Fourteen leads, 7 to 15 mm thick, rise through the hollow swivel axis of a robot. Their lower ends stand still and their upper ends turn 180° either way, so they twist and slide up and down by some 25 mm. This part keeps them off the steel.
- It fits a fixed, upright steel sleeve: bore 85, outside 95, length 245.
- A cable gland lies 3 mm above the sleeve's upper end and turns; the part must not touch it.
- It goes in from above, with the sleeve already mounted, and must neither turn nor drop.
- The leads need a clear bore of at least 70.
- Dry running, about 500,000 cycles a year.
- 1,200 pieces a year.

The leads rub without grease, so I choose acetal, which slides dry and turns cleanly from tube.

The bore is 75 mm. The wall is 4.8 mm, and both mouths are rounded to 4 mm, since that is where a twisting lead bends over an edge.

Holding it takes two features at the top. A collar of 93 mm diameter and 2 mm thickness rests on the sleeve's end and stops it dropping. It leaves 1 mm to the gland. Below the collar, 23 mm of the outside is 85.5 mm, a press of 0.5 mm in the 85 mm bore that stops it turning. The rest is 84.6 mm, so the liner slides down by hand and only the last stretch is pressed.

A lighter press wouldn't last. On 85 mm, acetal shrinks about 0.0083 mm per kelvin more than steel, so a press of 0.08 mm is gone some 10 K below the temperature of fitting; the liner can then turn, and the leads can lift it against the gland. Even if creep takes half of the 0.5 mm press, 20 K of cold takes only 0.17 mm of the 0.25 mm left. The bore stays above 74 mm. The liner is chilled by 40 K before it is fitted, which makes it nearly 0.4 mm smaller, so it still goes in with a light press.

At 248 mm long it stands 1 mm out of the sleeve's lower end, so the leads meet acetal there and not the steel rim.

The model, in build123d:

```python
"""Cable liner. It hangs in the sleeve by its collar, and the leads slide over its rounded mouths."""

import math
from typing import NamedTuple
from build123d import *

LEAD_IN = 0.5


def polar(r, angle):
    return r * math.cos(math.radians(angle)), r * math.sin(math.radians(angle))


def sign(side):
    return 1 if side[0] == "+" else -1


def point(side, level, spot=(0, 0)):
    k = "XYZ".index(side[1])
    return Vector(*spot[:k], level, *spot[k:])


def plane(side, level=0, spot=(0, 0)):
    return Plane(point(side, level, spot), (0, 1, 0) if side[1] == "X" else (1, 0, 0), point(side, sign(side)))


def place(side, level=0, spot=(0, 0), turn=0):
    return plane(side, level, spot).location * Rot(0, 0, turn)


class Turned(NamedTuple):
    """A round piece along z from 0: its steps outside and inside, each (diameter, the z at which it ends), and the bores that stay as drilled."""
    outside: tuple
    inside: tuple = ()
    drilled: tuple = ()

    @property
    def length(self):
        return self.outside[-1][1]


DECK_UNDER = 35
CROWN_TOP = 278
GLAND_Z = CROWN_TOP
SLEEVE_D, SLEEVE_BORE, SLEEVE_FLANGE = 95, 85, (124, 6)


def belt(circles):
    """The outline that runs counter-clockwise round circles (u, v, r); it passes one with a negative r on the other hand."""
    spans = []
    for (u, v, r), (u2, v2, r2) in zip(circles, circles[1:] + circles[:1]):
        normal = math.degrees(math.atan2(v2 - v, u2 - u) - math.acos((r - r2) / math.hypot(u2 - u, v2 - v)))
        spans.append(normal)
    edges = []
    for k, (u, v, r) in enumerate(circles):
        u2, v2, r2 = circles[(k + 1) % len(circles)]
        come, go = spans[k - 1], spans[k]
        sweep = (go - come) % 360 if r > 0 else -((come - go) % 360)
        on = [Vector(u, v) + Vector(*polar(r, a)) for a in (come, come + sweep / 2, go)]
        if r:
            edges.append(Edge.make_three_point_arc(*on))
        edges.append(Edge.make_line(on[2], Vector(u2, v2) + Vector(*polar(r2, go))))
    return Wire(edges)


def rounded(corners):
    """The circles that round a counter-clockwise polygon's corners (u, v) or (u, v, radius)."""
    circles = []
    for before, (u, v, *radius), after in zip(corners[-1:] + corners[:-1], corners, corners[1:] + corners[:1]):
        here, r = Vector(u, v), sum(radius)
        a, b = (Vector(*before[:2]) - here).normalized(), (Vector(*after[:2]) - here).normalized()
        centre = here + (a + b) * (r / abs(a.cross(b).Z)) if r else here
        circles.append((centre.X, centre.Y, math.copysign(r, b.cross(a).Z)))
    return circles


def spun(profile, side="+Z", spot=(0, 0)):
    """A counter-clockwise profile (r, level) or (r, level, radius) revolved about an axis."""
    with BuildPart() as body:
        with BuildSketch(Plane.XZ):
            add(Face(belt(rounded(list(profile)))))
        revolve(axis=Axis.Z)
    return body.part.moved(place("+" + side[-1], 0, spot))


def contour(piece, *sharp):
    """The counter-clockwise profile (r, z) of a turned piece, with a chamfer on each outer corner but those of the sharp diameters."""
    def stairs(steps):
        starts = [0] + [z for _, z in steps]
        return [(d / 2, at) for (d, z), start in zip(steps, starts) for at in (start, z)]

    corners = stairs(piece.outside) + stairs(piece.inside or ((0, piece.length),))[::-1]
    corners = [c for c, after in zip(corners, corners[1:] + corners[:1]) if c != after]
    profile = []
    for before, here, after in zip(corners[-1:] + corners[:-1], corners, corners[1:] + corners[:1]):
        a, b = Vector(*before) - Vector(*here), Vector(*after) - Vector(*here)
        if 2 * here[0] not in (0, *sharp, *piece.drilled) and b.cross(a).Z > 0 and min(a.length, b.length) > 2 * LEAD_IN:
            profile += [tuple(Vector(*here) + way.normalized() * LEAD_IN)[:2] for way in (a, b)]
        else:
            profile.append(here)
    return profile


SLEEVE_Z = DECK_UNDER + 1 - SLEEVE_FLANGE[1]
SLEEVE_L = GLAND_Z - 3 - SLEEVE_Z
LINER_BORE, LINER_LIP, LINER_COLLAR, LINER_MOUTH = 75, 1, 2, 4
LINER_PRESS = 0.5  # over the sleeve's bore; creep and cold take most of it
LINER_L = LINER_LIP + SLEEVE_L + LINER_COLLAR
CABLE_LINER = Turned(((SLEEVE_BORE - 0.4, LINER_L - 25), (SLEEVE_BORE + LINER_PRESS, LINER_L - LINER_COLLAR), (SLEEVE_D - 2, LINER_L)), ((LINER_BORE, LINER_L),))


def liner_profile():
    return [(r, z, LINER_MOUTH) if 2 * r == LINER_BORE else (r, z) for r, z in contour(CABLE_LINER, LINER_BORE)]


with BuildPart() as liner:
    add(spun(liner_profile()))

result = liner.part
```
